- The turning disc of a spring-applied holding brake; it transmits the holding torque to a splined hub and slides along it.
- Datum: the disc's face on the fixed plate, z toward the armature.
- Fixed plate: bore 44, 2.4 thick, in front of the datum.
- The magnet's poles lie at z 6.85. The armature between is 3.2 thick and must lift 0.15.
- Three 5 mm spacers stand on a 63 circle.
- Hub: 16 teeth, 35.5 over tips, 32 over roots, flanks at 30°, from z −9.3 to 2.7, with 0.9 chamfers. It enters from the front, after the brake is closed.
- Clamping force 266 N; hold at least 3.2 N m, aim for about 5.
- Turns at up to 6000 rpm when released, near 120 °C.
- 30 000 pieces a year.

Lining and spline can be one piece if the spline is gentle enough, which saves a riveted carrier. I hot-press the disc from a phenolic friction compound and face both linings, since its thickness of 3.5 mm sets the armature's lift: 6.85 − 3.2 − 3.5 = 0.15 mm.

The lining runs from 49 to 57 mm, as far out as the spacers allow with 0.5 mm to spare. At a mean radius of 26.5 mm and a friction number of 0.35, it holds 2 × 0.35 × 266 × 0.0265 = 4.9 N m. Inside the lining each face steps back 0.3 mm, so only the ring rubs.

A 41 mm boss reaches 3 mm forward through the plate's bore. It raises the full tooth contact from 1.5 to 3.6 mm, so 4.9/0.0169/16 = 18 N on each tooth makes about 4 MPa. That is the mean: the spline's 0.5° of draft opens the flanks by 0.03 mm toward the front over this length, so a new disc bears harder at the rear until they bed in. A cone in its mouth leads the hub in.

The part in CadQuery (millimetres):

```python
"""Friction disc."""

from math import cos, degrees, radians, sin, tan
import cadquery as cq

disc_d, disc_t, lining_d, lining_h, disc_boss_d, disc_boss_h, disc_mouth = 57, 3.5, 49, 0.3, 41, 3, (2.1, 1.2)
hub_teeth = 16
hub_d = 35.5
hub_root_d = 32
spline_play = 0.1


def slope(angle):
    return tan(radians(angle))


def polar(r, angle):
    return r * cos(radians(angle)), r * sin(radians(angle))


def spline_outline(play):
    """The hub's sixteen teeth with flanks at 30 degrees, grown by play."""
    root, tip, pitch = hub_root_d / 2 + 2 * play, hub_d / 2 + 2 * play, 360 / hub_teeth
    middle = (hub_root_d + hub_d) / 4
    half = radians(pitch / 4) * middle + play / cos(radians(30))
    flank = [(r, degrees((half - (r - middle) * slope(30)) / r)) for r in (root, tip)]
    tooth = [(flank[0][0], -flank[0][1]), (flank[1][0], -flank[1][1]), flank[1], flank[0]]
    points = [polar(r, a + (k + 0.5) * pitch) for k in range(hub_teeth) for r, a in tooth]
    return cq.Sketch().polygon(points + points[:1]).vertices().fillet(0.4)


stock = 0

step, low, high, boss, mouth = lining_h, -stock, disc_t + stock, disc_boss_d / 2, hub_root_d / 2
points = [(0, disc_mouth[1] - disc_boss_h), (mouth, disc_mouth[1] - disc_boss_h), (mouth + disc_mouth[0], -disc_boss_h), (boss - 0.1, -disc_boss_h), (boss, step),
          (lining_d / 2 - step, step), (lining_d / 2 + stock, low), (disc_d / 2 - 0.15, low), (disc_d / 2, disc_t / 2),
          (disc_d / 2 - 0.15, high), (lining_d / 2 + stock, high), (lining_d / 2 - step, disc_t - step), (0, disc_t - step)]
section = (
    cq.Sketch()
    .polygon(points + points[:1])
    .vertices(cq.selectors.NearestToPointSelector((boss, step, 0)))
    .fillet(0.5)
)

disc = cq.Workplane("XZ").placeSketch(section).revolve(360, (0, 0, 0), (0, 1, 0))
disc = (
    disc.copyWorkplane(cq.Workplane("XY", origin=(0, 0, disc_t)))
    .placeSketch(spline_outline(spline_play))
    .cutBlind(-disc_t - disc_boss_h, taper=-0.5)
)

result = disc
```
